Between a robot's front panel and its deck there is a gap to be filled with a coloured, ribbed frame, open in the middle. It carries no load beyond a finger's push.

Datum: floor, midway between the axles; x right, y forward, z up, mm.

- Panel's inner faces: x ±135.5 and y 193, corners 28 in radius. Its upper edge is level at z 135 back from y 165, then falls to z 116 at y 195.
- The panel is 2 thick. At the middle of its upper edge is a notch for a badge, 70 wide at z 116 and 56 at z 111.
- Deck's front edge: y 150.
- A shelf with its top at z 110 reaches x ±50; 2.9 mm tapping screws come up through it at (±40, 181) and stand 7.5 mm above it.
- Above, screw tips reach down to z 134 at y 174, x ±16 and ±48.

Make 200 a year, for dry rooms.

Stepped ribs, a falling top and a badge in one piece would need a large mould, which 200 a year doesn't justify. I have it sintered from PA12 powder, which needs no draft or parting line.

The frame is a U, open toward the deck. It keeps 0.5 mm from the panel and from the deck's edge, so it drops in from above. The sides are 13 mm wide and the front is 25.5 mm deep. The underside is flat at z 110 and rests on the shelf.

The top follows the panel's edge down to the nose. Inside it, ribs step toward the opening, 2.5 mm in and 1.2 mm down each time. The highest step is at z 126.2, 7.8 mm below the screw tips. The badge grows out of the front and fills the notch, with a gap of 0.5 mm below it and 0.7 mm at its slanting sides.

Two blind 2.3 mm holes, 10 mm deep, take thread-forming screws from the shelf. The nylon over them is 3.5 mm at its thinnest, square to the falling top.

The model, in build123d:

```python
"""Front trim."""

from build123d import *

SIDES = (-1, 1)
SUBTRACT = Mode.SUBTRACT
T = 2
TAPPING_PILOT = 2.3
DECK_Z = 135
DECK_FRONT = 150
SKIRT_X = 137.5
SKIRT_R = 30
NOSE_Y = 195
NOSE_TOP_Z = 116
BADGE = (35, 28, 111)
CORNER_Y = NOSE_Y - SKIRT_R
TRIM_GAP, TRIM_RIBS = 0.5, 5
FRONT_TRIM_Z, FRONT_TRIM_RIDGE, FRONT_TRIM_STEP = 110, (132, 177, 126.2), (2.5, 1.2)
TRIM_SCREW_AT = (40, 181)


def both_sides(x, *ys):
    return [(side * x, y) for side in SIDES for y in ys]


def outline(*corners):
    """A polygon through (x, y) corners; a third number rounds that corner."""
    points = [Vector(c[0], c[1]) for c in corners]
    if sum(a.cross(b).Z for a, b in zip(points, points[1:] + points[:1])) < 0:
        points.reverse()
    with BuildSketch() as sketch:
        Polygon(*points, align=None)
        for x, y, radius in (c for c in corners if len(c) == 3):
            fillet(sketch.vertices().sort_by_distance((x, y, 0))[0], radius)
    return sketch.sketch


def symmetric(*half):
    """An outline from the corners of its right half."""
    return outline(*half, *((-c[0], *c[1:]) for c in reversed(half)))


def holes(diameter, places):
    with BuildSketch() as sketch:
        with Locations(*places):
            Circle(diameter / 2)
    return sketch.sketch


def nose_top(y):
    """The height of the front panel's edge and of the trim, which fall toward the nose."""
    return DECK_Z - (DECK_Z - NOSE_TOP_Z) * (y - CORNER_Y) / SKIRT_R


edge, nose, radius = SKIRT_X - T - TRIM_GAP, NOSE_Y - T - TRIM_GAP, SKIRT_R - T - TRIM_GAP
(ridge_x, ridge_y, ridge_z), (tread, riser) = FRONT_TRIM_RIDGE, FRONT_TRIM_STEP
with BuildPart() as trim:
    extrude(Plane.XY.offset(FRONT_TRIM_Z) * symmetric((edge, DECK_FRONT + 0.5), (edge, nose, radius)), DECK_Z - FRONT_TRIM_Z)
    # The badge fills the notch in the panel
    badge = symmetric((BADGE[1] - TRIM_GAP, BADGE[2] + TRIM_GAP), (BADGE[0] - TRIM_GAP, NOSE_TOP_Z + TRIM_GAP), (BADGE[0] - TRIM_GAP, DECK_Z))
    extrude(Plane.XZ.offset(-NOSE_Y) * badge, T + 1)
    slope = outline((CORNER_Y, DECK_Z), (NOSE_Y + 1, nose_top(NOSE_Y + 1)), (NOSE_Y + 1, DECK_Z))
    extrude(Plane.YZ * slope, SKIRT_X, both=True, mode=SUBTRACT)
    # Ribs step down to the opening
    for k in range(TRIM_RIBS):
        floor = ridge_z - k * riser if k < TRIM_RIBS - 1 else FRONT_TRIM_Z
        step = symmetric((ridge_x - k * tread, DECK_FRONT - 10), (ridge_x - k * tread, ridge_y - k * tread, 16 - k * tread))
        extrude(Plane.XY.offset(floor) * step, DECK_Z - floor, mode=SUBTRACT)
    extrude(Plane.XY.offset(FRONT_TRIM_Z) * holes(TAPPING_PILOT, both_sides(*TRIM_SCREW_AT)), 10, mode=SUBTRACT)

result = trim.part
```
